This base carries the turning arm of an indoor palletizing robot; 1,000 are needed a year. From the waist axis at the sole plane, it stands on a steel frame by eight M20 screws at x −410, −110, 375 and 505, y ±440 mm, with 16 mm dowels at x 440, y ±440. On top it centres a reducer 380 mm across at z 665, held from below by sixteen M16 on a 320 mm circle, clocked by a 12 mm dowel on that circle at 11.25° from the x axis, with cables through its middle, while a 480 mm case turns above z 675 and a 220 × 140 mm stop block sits at x −370, z 664 on six M16. A 12 mm pin through the arm's rim into the table at x −221, y 128 sets the waist's zero. A control cabinet 600 mm wide and 500 mm high slides in from behind to x −120, onto the rear feet, with four M8 at x −395 ± 22, y ±332, and the arm loads the reducer's face with up to 32 kN·m of tilting and 12 kN·m of turning moment.

The tilting moment is what sizes the top. On sixteen screws it gives 4 × 32,000 / (16 × 0.32) = 25 kN in the worst one, so the metal under the reducer is 43 mm thick. Eight ribs, 22 by 44 mm, lead from there to the walls and run with 30 mm radii into a ring rib around the screws.

Cast iron suits a heavy, still base, and sand casting forms table, legs and ribs in one piece over one core. Walls are 26 mm, measured level, which leaves 24 mm square to the sloping front, and the table is 30 mm. The legs spread toward the floor, which also gives draft.

The rear arch is 630 mm wide and 580 mm high, so the cabinet enters with 15 mm each side. Arches at the front and sides save metal. The feet are 40 mm thick.

Only the soles, the reducer's seat with the rim round it, the face under its screws' heads, the stop's ledge and eight spots on the feet are faced. On the feet's raw cast tops the eight M20 heads could sit askew and lose preload, so each of these holes has a spot face 33 mm across on top. It is drawn 1 mm deep, and is cut just deep enough to clean up.

The model, in CadQuery:

```python
"""Pedestal."""

import math
import cadquery as cq


class Screws:
    """One screwed joint. Each place lies on the tapped face; the head bears at grip."""

    def __init__(self, m, length, grip, places):
        self.m, self.length, self.grip, self.places = m, length, grip, places

    @property
    def depth(self):
        return math.ceil(self.length - self.grip + 2 * PITCH[self.m])


def polar(r, angle):
    return r * math.cos(math.radians(angle)), r * math.sin(math.radians(angle))


def grid(xs, ys, z=0):
    return [(x, y, z) for x in xs for y in ys]


PITCH = {3: 0.5, 4: 0.7, 5: 0.8, 6: 1, 8: 1.25, 10: 1.5, 12: 1.75, 16: 2, 20: 2.5}
CLEARANCE = {3: 3.4, 4: 4.5, 5: 5.5, 6: 6.6, 8: 9, 10: 11, 12: 13.5, 16: 17.5, 20: 22}  # ISO 273 medium
DRAFT = 1.5
LEAD_IN = 1
BLEND = 8
EDGE_BREAK = 0.5
SLIP = 0.02
JOINT_DOWEL, DOWEL_LEAD, DOWEL_ROOM = (12, 24), 0.5, 2
TURRET_Z = 770
PEDESTAL_H = 660
PEDESTAL_LEVELS = [(0, -338, 505, 408), (585, -322, 290, 392), (PEDESTAL_H, -320, 286, 390)]  # height, rear, front, half width
PEDESTAL_WALL, PEDESTAL_ROOF, PEDESTAL_CORNER = 26, 30, 60
SIDE_ARCH = [(-105, -60, 0), (395, -60, 0), (165, 560, 50), (-95, 560, 50)]
FRONT_ARCH, REAR_ARCH = (540, 560), (630, 580)  # wide, high
LEG_HOLES, LEG_HOLE = [(-205, 170), (-205, 450)], (100, 66)
FEET, FOOT_Y, FOOT_T = [(-450, -70), (335, 545)], (258, 472), 40
FOOT_BOLT_X, FOOT_BOLT_Y = (-410, -110, 375, 505), 440
FOOT_SPOT = (33, 1)  # the spot face under each foot screw's head: diameter and depth
FOOT_SCREWS = Screws(20, 60, FOOT_T - FOOT_SPOT[1], grid(FOOT_BOLT_X, (-FOOT_BOLT_Y, FOOT_BOLT_Y)))
FOOT_DOWEL_D, FOOT_DOWELS = 16, grid((sum(FEET[1]) / 2,), (-FOOT_BOLT_Y, FOOT_BOLT_Y))
WAIST_PAD_D, WAIST_PAD_Z, PEDESTAL_HOLE = 440, (622, 671), 260
TABLE_RIB, TABLE_RIB_ANGLES, TABLE_RING, RING_BLEND = (22, 44), (0, 52, 90, 130, 180, 230, 270, 308), 402, 30  # thick and deep; the ring's mean diameter
WAIST_CARRIER_D = 380
WAIST_L = 105
WAIST_SEAT_Z = TURRET_Z - WAIST_L
WAIST_CARRIER_SCREWS = Screws(16, 70, WAIST_SEAT_Z - WAIST_PAD_Z[0], [(*polar(160, 360 * k / 16), WAIST_PAD_Z[0]) for k in range(16)])
WAIST_CARRIER_DOWEL = (*polar(160, 360 / 16 / 2), WAIST_SEAT_Z)  # midway between two screws
WAIST_SETTING = (*polar(255, 150), PEDESTAL_H)  # the table's hole for the pin that sets the waist's zero
STOP_R, STOP_BLOCK, STOP_LEDGE, LEDGE_ROOT = 370, (220, 140, 35), (250, 160, 66), 420
WAIST_STOP = (-STOP_R, 0, PEDESTAL_H + 4)
STOP_SCREWS = Screws(16, 60, STOP_BLOCK[2], grid((-STOP_R - 55, -STOP_R + 55), (-80, 0, 80), WAIST_STOP[2]))
CABINET_SIZE = (470, 600, 500)
BRACKET_T = 3
BRACKET_Y = CABINET_SIZE[1] / 2 + 32
LEDGE_SCREWS = Screws(8, 16, BRACKET_T, grid((-395 - 22, -395 + 22), (-BRACKET_Y, BRACKET_Y), FOOT_T))


def outline(points, inset=0.0, plane="XY", offset=0.0):
    """A wire of straights and tangent arcs through (x, y, radius) corners; rounded corners can be drawn in by inset."""
    corners = [cq.Vector(x, y, 0) for x, y, _ in points]
    normals = []
    for a, b in zip(corners, corners[1:] + corners[:1]):
        way = (b - a).normalized()
        normals.append(cq.Vector(way.y, -way.x, 0))
    wire = cq.Workplane(plane).workplane(offset=offset)
    for k, (corner, before, after) in enumerate(zip(corners, normals[-1:] + normals, normals)):
        r = math.copysign(points[k][2], before.cross(after).z)
        centre = corner - (before + after) * (r / (1 + before.dot(after)))
        start, middle, end = [centre + way * (r - inset) for way in (before, (before + after).normalized(), after)]
        wire = wire.lineTo(start.x, start.y) if k else wire.moveTo(start.x, start.y)
        if r:
            wire = wire.threePointArc((middle.x, middle.y), (end.x, end.y))
    return wire.close()


def oblong(x0, x1, y0, y1, r):
    return [(x0, y0, r), (x1, y0, r), (x1, y1, r), (x0, y1, r)]


def lean(height):
    return abs(height) * math.tan(math.radians(DRAFT))


def slab(points, z0, z1, parting=0):
    """An outline from z0 to z1, drafted away from the parting."""
    wires = [outline(points, lean(z - parting), offset=z).val() for z in (z0, z1)]
    return cq.Workplane(obj=cq.Solid.makeLoft(wires, True))


def across(points, plane="XZ", reach=900, at=0):
    """An upright outline, run through by reach to both sides of its plane."""
    return outline(points, plane=plane, offset=at - reach).extrude(2 * reach)


def turned(profile):
    """A solid of revolution about Z from (diameter, z) corners."""
    return cq.Workplane("XZ").polyline([(d / 2, z) for d, z in profile]).close().revolve(360, (0, 0, 0), (0, 1, 0))


def boss(d, z0, z1, parting=0):
    """A round boss, d across where it is nearest the parting and drafted away from it."""
    widest = min(max(parting, z0), z1)
    return turned([(0, z0), *((d - 2 * lean(z - widest), z) for z in (z0, z1)), (0, z1)])


def bore(d, z0, z1, lead=(0, 0)):
    """The profile of a machined bore, with lead-in chamfers at its lower and upper mouth."""
    low = [(d + 2 * lead[0], z0), (d, z0 + lead[0])] if lead[0] else [(d, z0)]
    high = [(d, z1 - lead[1]), (d + 2 * lead[1], z1)] if lead[1] else [(d, z1)]
    return [(0, z0), *low, *high, (0, z1)]


def tapped(screws):
    """The profile of a tapped hole, drilled three pitches deeper than the thread."""
    m, depth = screws.m, screws.depth
    core, floor = round(m - PITCH[m], 2), depth + 3 * PITCH[m]
    return [(0, -floor - 0.18 * core), (core, -floor), (core, -depth), (m, -depth), (m, 0), (0, 0)]


def holes(profile, places):
    """The same turned hole at each place."""
    hole = turned(profile).val()
    return cq.Workplane("XY").pushPoints(places).eachpoint(lambda place: hole.moved(place))


def blend(casting, radius, *bosses):
    """Adds bosses to a casting, each with a fillet round its foot."""
    for solid in bosses:
        old = cq.Compound.makeCompound(casting.edges().vals() + solid.edges().vals())
        casting = (
            casting.union(solid)
            .edges()
            .filter(lambda e: old.distance(cq.Vertex.makeVertex(*e.positionAt(0.5).toTuple())) > 0.01)
            .fillet(radius)
        )
    return casting


def pedestal_skin(inset=0, roof=0):
    """The pedestal's outer faces, or with inset and roof the room under them."""
    levels = [(z - roof * (z == PEDESTAL_H), x0 + inset, x1 - inset, y - inset) for z, x0, x1, y in PEDESTAL_LEVELS]
    side = [(x1, z, 0) for z, _, x1, _ in levels] + [(x0, z, 0) for z, x0, _, _ in levels[::-2]]
    side[1] = (*side[1][:2], 120)
    front = [(y, z, 0) for z, _, _, y in levels[::2]] + [(-y, z, 0) for z, _, _, y in levels[::-2]]
    return (
        across(side)
        .intersect(across(front, "YZ"))
        .edges().filter(lambda e: e.BoundingBox().zlen > 1).fillet(PEDESTAL_CORNER - inset)
        .faces(">Z").edges().fillet(14)
    )


def pedestal_feet():
    """The four feet."""
    soles = [oblong(*span, *sorted(side * y for y in FOOT_Y), 25) for span in FEET for side in (-1, 1)]
    return [slab(sole, 0, FOOT_T).faces(">Z").edges().fillet(6) for sole in soles]


def pedestal_form():
    form = blend(pedestal_skin(), BLEND, boss(WAIST_PAD_D, PEDESTAL_H - 5, WAIST_PAD_Z[1]), *pedestal_feet())
    long, wide, thick = STOP_LEDGE
    ledge = [(x / 2, y / 2, 20) for x, y in ((-LEDGE_ROOT, -wide), (LEDGE_ROOT, -wide), (long, wide), (-long, wide))]
    return form.union(slab(ledge, -thick, 0, -thick).rotate((0, 0, 0), (0, 0, 1), 90).translate(WAIST_STOP))


def table_ribs(roof):
    """Ribs under the table, blended into a ring round the waist's bolts."""
    thick, deep = TABLE_RIB
    low, high = roof - deep, roof + 5
    ribs = boss(TABLE_RING + thick, low, high, parting=high)
    rib = slab(oblong(TABLE_RING / 2, 560, -thick / 2, thick / 2, 5), low, high, high)
    for angle in TABLE_RIB_ANGLES:
        ribs = ribs.union(rib.rotate((0, 0, 0), (0, 0, 1), angle))
    return (
        ribs.edges(cq.selectors.BoxSelector((-300, -300, low + 1), (300, 300, high - 1))).fillet(RING_BLEND)
        .cut(boss(TABLE_RING - thick, low, high))
        .faces("<Z").edges().fillet(3)
    )


def pedestal_room():
    """All that the core forms: the room under the table, the four arches, the holes in the rear legs and the cables' hole in the table."""
    roof = PEDESTAL_H - PEDESTAL_ROOF
    room = (
        pedestal_skin(PEDESTAL_WALL, PEDESTAL_ROOF)
        .cut(table_ribs(roof))
        .cut(boss(WAIST_CARRIER_D - 30, WAIST_PAD_Z[0], roof + 5, parting=roof + 5))
        .union(across(SIDE_ARCH, reach=520))
    )
    for (wide, high), x in ((FRONT_ARCH, 400), (REAR_ARCH, -400)):
        room = room.union(across(oblong(-wide / 2, wide / 2, -60, high, 40), "YZ", reach=200, at=x))
    room = room.union(cq.Workplane("XZ", origin=(0, 450, 0)).pushPoints(LEG_HOLES).slot2D(*LEG_HOLE, 90).extrude(900))
    room = room.union(turned(bore(PEDESTAL_HOLE, 500, WAIST_PAD_Z[1] + 50)))
    for foot in pedestal_feet():
        room = room.cut(foot)
    return room


pedestal = (
    pedestal_form()
    .cut(pedestal_room())
    .cut(turned(bore(WAIST_CARRIER_D, WAIST_SEAT_Z, WAIST_PAD_Z[1], lead=(0, LEAD_IN))))
    .cut(turned(bore(PEDESTAL_HOLE, WAIST_PAD_Z[0], WAIST_SEAT_Z, lead=(0, EDGE_BREAK))))
)

# the outlines of the cut faces that a hand can meet
cut_faces = pedestal.faces("|Z").filter(
    lambda f: any(abs(f.Center().z - z) < 0.001 for z in (0, WAIST_PAD_Z[1], WAIST_STOP[2]))
)
rims = [edge for face in cut_faces.vals() for edge in face.outerWire().Edges()]
pedestal = pedestal.newObject(rims).chamfer(EDGE_BREAK)

joint_d, joint_length = JOINT_DOWEL
pedestal = (
    pedestal
    .cut(holes(bore(CLEARANCE[WAIST_CARRIER_SCREWS.m], 0, WAIST_CARRIER_SCREWS.grip), WAIST_CARRIER_SCREWS.places))
    .cut(holes(bore(FOOT_SPOT[0], FOOT_SCREWS.grip, FOOT_T), FOOT_SCREWS.places))
    .cut(holes(bore(CLEARANCE[FOOT_SCREWS.m], 0, FOOT_SCREWS.grip), FOOT_SCREWS.places))
    .cut(holes(bore(FOOT_DOWEL_D + SLIP, 0, FOOT_T, lead=(DOWEL_LEAD, 0)), FOOT_DOWELS))
    .cut(holes(bore(joint_d, -(joint_length - 10 + DOWEL_ROOM), 0, lead=(0, DOWEL_LEAD)), [WAIST_CARRIER_DOWEL]))
    .cut(holes(bore(joint_d, -PEDESTAL_ROOF, 0, lead=(0, DOWEL_LEAD)), [WAIST_SETTING]))
    .cut(holes(tapped(STOP_SCREWS), STOP_SCREWS.places))
    .cut(holes(tapped(LEDGE_SCREWS), LEDGE_SCREWS.places))
)

result = pedestal
```
